To take a circuit breaker off its rail without tools, a hand pulls this part 3 mm forward, with about 13 N by estimate, and it draws back a sprung catch by 2.5 mm. Measured forward from the rail's face and inward from the case's end face, the catch has a 6 mm wide, 40 degree ramp that starts 2.6 mm forward and 4.6 mm in; the part runs between an end wall and ribs, 1 to 2.45 mm in and 15.2 mm wide, a rib 8.2 mm forward can stop it, and it comes out through a wall slot 8.1 mm wide from 27.8 mm forward to a finger recess, 38.3 to 44 mm forward, 2.6 mm deep and 18 mm wide. Wires and comb pins cross its path from 12.2 to 22.8 mm forward, beside a fixed guard 10.9 mm wide; it works at -5 to 40 °C, and 1.6 million are needed a year.

The pull starts at the front and the catch sits at the rail, with the terminal's mouths between. So the slide is a flat frame round the mouths, with an opening 11.2 mm wide. Pulled out, its rear crossbar reaches 11.4 mm, still clear of the comb pin at 12.2 mm. The two side rails are 1.7 × 1.15 mm, and 13 N puts 13 / 3.9 = 3.3 MPa of direct tension in them.

At the rear, two pillars carry a bridge over the catch. Its underside slopes at 40 degrees like the catch's ramp, so 3 mm of pull gives 3 × tan 40° = 2.5 mm. The slope is also steep enough for the catch's spring to push the slide home, as long as friction stays below about tan 20° = 0.36. The pillars' front faces meet the rib at full travel and stop the slide.

A 7.8 mm stem passes through the wall slot to a 17.4 mm wide grip. Stem and grip share a shallow dish, and the grip has a small pocket at each side.

Injection moulding makes frame, bridge and grip in one piece of flame-retardant polyamide.

The part in FreeCAD (millimetres):

```python
"""Slide. Grip, dished stem, a frame round the mouths, and a bridge whose underside drives the catch's ramp."""

import FreeCAD as App
import Part
from FreeCAD import Vector
from math import radians, tan

PITCH = 18
HALF = PITCH / 2
DRAFT = 0.5
PLAY = 0.15
SHOULDER = 44
GRIP_BACK = 38.3
GUARD_EAR = 5.45
SLIDE_Z, SLIDE_X, STEM_X, STEM_BACK = (1.2, 2.35), 7.3, 3.9, 28
GRIP_X, GRIP_POCKET = HALF - 0.3, (0.8, 3.8, 1)
FRAME_X, CROSSBAR_U, SLIDE_STOP = GUARD_EAR + PLAY, (6.9, 8.4), 8.2
FOOT_X = 3
RAMP, RAMP_FOOT, CATCH_TRAVEL = 40, (2.6, 4.6), 2.5  # RAMP: steep enough for the catch's spring to drive the slide back
BRIDGE_U, BRIDGE_X, BRIDGE_TOP, PILLAR_BACK = (2.8, 4.5), FOOT_X + 0.3, 7.2, 1.4


def box(u0, u1, z0, z1):
    return [(u0, z0), (u1, z0), (u1, z1), (u0, z1)]


def ramp(u):
    return (u, RAMP_FOOT[1] + (u - RAMP_FOOT[0]) * tan(radians(RAMP)))


SLIDE_TRAVEL = CATCH_TRAVEL / tan(radians(RAMP))


def prism(outline, x0, x1):
    """A side outline (points) extruded from x0 to x1."""
    points = [Vector(x0, -u, z) for u, z in outline]
    return Part.Face(Part.makePolygon(points + points[:1])).extrude(Vector(x1 - x0, 0, 0))


def grip_pocket(way):
    length, width, height = GRIP_POCKET
    centre = Vector(way * (GRIP_X - length / 2), -(GRIP_BACK + SHOULDER) / 2, SLIDE_Z[1] / 2)
    return Part.makeBox(length, width, height, centre - Vector(length, width, height) / 2)


def slot(y, length, width, height):
    """An upright slot along y, centred at y, standing on z = 0."""
    r = width / 2
    y0, y1 = y - length / 2 + r, y + length / 2 - r
    edges = [
        Part.LineSegment(Vector(r, y0, 0), Vector(r, y1, 0)).toShape(),
        Part.Arc(Vector(r, y1, 0), Vector(0, y1 + r, 0), Vector(-r, y1, 0)).toShape(),
        Part.LineSegment(Vector(-r, y1, 0), Vector(-r, y0, 0)).toShape(),
        Part.Arc(Vector(-r, y0, 0), Vector(0, y0 - r, 0), Vector(r, y0, 0)).toShape(),
    ]
    return Part.Face(Part.Wire(edges)).extrude(Vector(0, 0, height))


def pillar(way):
    """A pillar of the bridge, narrowing upwards by the draft."""
    x, y = way * (BRIDGE_X + 1), -(rear + front) / 2
    wires = []
    for z in (top, BRIDGE_TOP):
        inset = (z - top) * tan(radians(DRAFT))
        dx, dy = 1 - inset, (front - rear) / 2 - inset
        points = [Vector(x - dx, y - dy, z), Vector(x + dx, y - dy, z), Vector(x + dx, y + dy, z), Vector(x - dx, y + dy, z)]
        wires.append(Part.makePolygon(points + points[:1]))
    return Part.makeLoft(wires, True, True)


low, top = SLIDE_Z
rear, front = PILLAR_BACK, SLIDE_STOP - SLIDE_TRAVEL

frame = prism(box(rear, SHOULDER, low, top), -SLIDE_X, SLIDE_X)
frame = frame.cut(prism(box(CROSSBAR_U[1], STEM_BACK, low, top), -FRAME_X, FRAME_X))
frame = frame.cut(prism(box(0, CROSSBAR_U[0], low, top), -BRIDGE_X, BRIDGE_X))

grip = prism(box(GRIP_BACK, SHOULDER + 0.2, 0, top), -GRIP_X, GRIP_X)
corner = Vector(0, -(SHOULDER + 0.2), 0)
grip = grip.makeFillet(0.5, [e for e in grip.Edges if (e.CenterOfMass - corner).Length < 1e-4])

stem = prism(box(STEM_BACK, GRIP_BACK, 0, low), -STEM_X, STEM_X)
bridge = prism([*map(ramp, BRIDGE_U), *[(u, BRIDGE_TOP) for u in reversed(BRIDGE_U)]], -BRIDGE_X - 1, BRIDGE_X + 1)

part = frame.multiFuse([grip, stem, pillar(-1), pillar(1), bridge]).removeSplitter()
for pocket in (grip_pocket(-1), grip_pocket(1), slot(-36, 12, 6.4, 0.5)):
    part = part.cut(pocket)

result = part.removeSplitter()
Part.show(result)
```
